Before using a spanner, the user of a tilting rotary table nips its M8 clamp bolt with this hand lever. The lever goes into a hole 6 mm across and 10 mm deep in one flat of the bolt's head, square to the bolt and starting 7 mm from its axis, and must give at least 2 N m when a finger 15 mm wide pushes with 100 N, without working loose. It is handled with oily fingers among metal chips; 1,500 are needed a year.

For 2 N m from a 100 N push, the middle of the finger must be at least 20 mm from the bolt's axis. A grip 22 mm long ends 29 mm out, which puts a 15 mm finger at 21.5 mm and gives 2.15 N m. The lever is a plain peg turned from free-cutting bar and blackened. Its grip is 7 mm across and its shank 6.03 mm, a press fit of 0.03 mm, so no thread or screw can work loose. The shank is 9 mm long in the 10 mm hole, so the shoulder meets the flat before the end touches bottom. Even with the whole push at the tip, bending at the shoulder is 100 N × 22 mm / 21.5 mm³ = 102 MPa, which this steel carries without hardening. Chamfers of 0.5 mm guide the shank into its hole and take the sharp edge off the tip.

The part in FreeCAD (millimetres):

```python
"""Clamp lever."""

import FreeCAD as App
import Part
from FreeCAD import Vector

PRESS = 0.03
EDGE = 0.5
PEG_D = 7
PEG_SHANK = 6
PEG_IN = 9
LEVER_L = 22
length = LEVER_L
shank = PEG_SHANK + PRESS

peg = Part.makeCylinder(PEG_D / 2, length)
peg = peg.fuse(Part.makeCylinder(shank / 2, PEG_IN, Vector(0, 0, -PEG_IN))).removeSplitter()
ends = [e for e in peg.Edges
        if abs(e.CenterOfMass.z + PEG_IN) < 1e-3 or abs(e.CenterOfMass.z - length) < 1e-3]
peg = peg.makeChamfer(EDGE, ends)

result = peg
Part.show(result)
```
